We need the cross member at the front of a drone's frame, 500 a year. It joins two corner fittings, carries the arms' bending from side to side and keeps the frame from twisting.

Datum: y = 0 in the middle, z = 0 on top of the deck plate, x = 0 on the deck's screw row, x positive forward.

Each fitting has a shoulder at y = ±144 and a plug that runs 40 mm inward from it. The plug is 15.4 mm wide, centred on x = 5, and reaches from z = 4.3 to 47.7. It has an M5 thread that opens forward at y = ±124, z = 11.

The deck, 3 mm thick, hangs under the beam on four M4 x 8 screws from below, at y = ±30 and ±90.

At full thrust both arms together bend the beam with 170 N m. It sits inside a cover, but expect damp and fertiliser dust.

A closed box suits both jobs, bending and twist, and the plugs need a hollow end. I extrude it in 6063-T6, saw it to 288 mm and drill it in a jig. Then it is anodised, against the damp and the fertiliser dust. Epoxy grips the sealed film badly, so the last 40 mm of the bore at each end is sanded before bonding.

The bore is 16 x 44 mm, which leaves 0.3 mm round each plug for structural epoxy. One M5 screw through the front wall at each end backs up the bond.

Outside it is 20 x 50 mm. Sides and top are 2 mm. The floor is 4 mm, because the deck screws reach 5 mm past the deck and I want them to hold in the beam's own thread, without nuts inside a closed tube.

Across a tapped hole the section modulus is about 3,250 mm³, so 170 N m gives 52 MPa, under a third of the yield.

CAD program (build123d, mm):

```python
"""Front beam. The origin is the middle of the box, at x = 5, z = 25 from the brief's datum; x runs toward the tail, against the brief's.
Key -1 means this beam, key 1 the rear one, which shares the functions."""

import math
from build123d import *

CLEAR = {3: 3.4, 4: 4.5, 5: 5.5, 6: 6.6, 8: 8.4}  # clearance holes
FITTING_Y = 144
FITTING_LUG_Y = 131.5
SPIGOT_L = {-1: 40, 1: 35}
BEAM_SIZE, BEAM_WALLS, BEAM_SCREW_Z = {-1: (20, 50), 1: (52, 67)}, {-1: (2, 4, 2), 1: (2, 2, 4)}, -14  # walls: sides, bottom, top
FRONT_BEAM_X, REAR_BEAM_S, DECK_SCREW_X = -278, 290, -273
DECK_SCREWS = (-90, -30, 30, 90)
TAIL_SCREWS = [(294, 144), (309, 64)]  # for the rear beam only


def tan(degrees):
    return math.tan(math.radians(degrees))


def oblong(x0, x1, y0, y1, r=0):
    return [(x0, y0, r), (x1, y0, r), (x1, y1, r), (x0, y1, r)]


def outline(corners, plane=Plane.XY, z=0, inset=0):
    """A face through corners (x, y) or (x, y, radius), moved in by inset, z above the plane."""
    points = [Vector(c[0], c[1], z) for c in corners]
    turn = math.copysign(1, sum(a.cross(b).Z for a, b in zip(points, points[1:] + points[:1])))
    runs = []
    for k, p in enumerate(points):
        a, b = (p - points[k - 1]).normalized(), (points[(k + 1) % len(points)] - p).normalized()
        bend = math.atan2(a.cross(b).Z, a.dot(b))
        p = p + Vector(0, 0, turn).cross(a + b) * (inset / (1 + a.dot(b)))
        r = corners[k][2] if len(corners[k]) > 2 else 0
        r = r and max(r - inset * math.copysign(1, bend * turn), 0.3)
        reach = r * math.tan(abs(bend) / 2)
        runs.append((p - a * reach, p + (b - a).normalized() * (r / math.cos(bend / 2) - r), p + b * reach) if reach > 1e-6 else (p,))
    edges = []
    for run, after in zip(runs, runs[1:] + runs[:1]):
        edges += [Edge.make_three_point_arc(*run)] if len(run) == 3 else []
        edges += [Edge.make_line(run[-1], after[0])] if (run[-1] - after[0]).length > 1e-5 else []
    return plane * Face(Wire(edges))


def rod(a, b, d, end_d=None):
    """A cylinder or cone from a to b."""
    a, b = Vector(a), Vector(b)
    plane = Plane(a, z_dir=b - a)
    return Solid.make_cone(d / 2, end_d / 2, (b - a).length, plane) if end_d else Solid.make_cylinder(d / 2, (b - a).length, plane)


def post(x, y, z0, z1, d, draft=0):
    """Upright, d across at z0, narrowing toward z1."""
    return rod((x, y, z0), (x, y, z1), d, draft and d - 2 * abs(z1 - z0) * tan(draft))


def pairs(points):
    return [(p[0], s * p[1], *p[2:]) for p in points for s in (-1, 1)]


def facing(at, direction):
    """A place whose z points along direction."""
    return Plane(Vector(at), z_dir=Vector(direction)).location


SIDE = Plane((0, 0, 0), (1, 0, 0), (0, -1, 0))  # sketches in (x, z); heights run toward -y
BEAM_HALF = {-1: FITTING_Y, 1: FITTING_LUG_Y}
BEAM_TAPS = {-1: [(DECK_SCREW_X - FRONT_BEAM_X, y, -1, 4) for y in DECK_SCREWS], 1: [(s - REAR_BEAM_S, y, 1, 3) for s, y in pairs(TAIL_SCREWS[1:])]}  # x, y, wall, thread


def beam_outside(end):
    width, height = BEAM_SIZE[end]
    return oblong(-width / 2, width / 2, -height / 2, height / 2, 1.5)


def beam_bore(end, play=0, r=1):
    (width, height), (side, bottom, top) = BEAM_SIZE[end], BEAM_WALLS[end]
    return oblong(side + play - width / 2, width / 2 - side - play, bottom + play - height / 2, height / 2 - top - play, r)


def beam_screw(end, side):
    """On the beam's outer face; the screw backs up the bonded spigot, whose epoxy has glass beads that keep the gap."""
    return facing((end * BEAM_SIZE[end][0] / 2, side * (BEAM_HALF[end] - SPIGOT_L[end] / 2), BEAM_SCREW_Z), (end, 0, 0))


end = -1

half, height = BEAM_HALF[end], BEAM_SIZE[end][1]
with BuildPart() as beam:
    extrude(outline(beam_outside(end), SIDE), half, both=True)
    extrude(outline(beam_bore(end), SIDE), half, both=True, mode=Mode.SUBTRACT)
    add([beam_screw(end, side) * post(0, 0, 0, -3, CLEAR[5]) for side in (-1, 1)] + [post(x, y, 0, up * height, d) for x, y, up, d in BEAM_TAPS[end]], mode=Mode.SUBTRACT)

result = beam.part
```
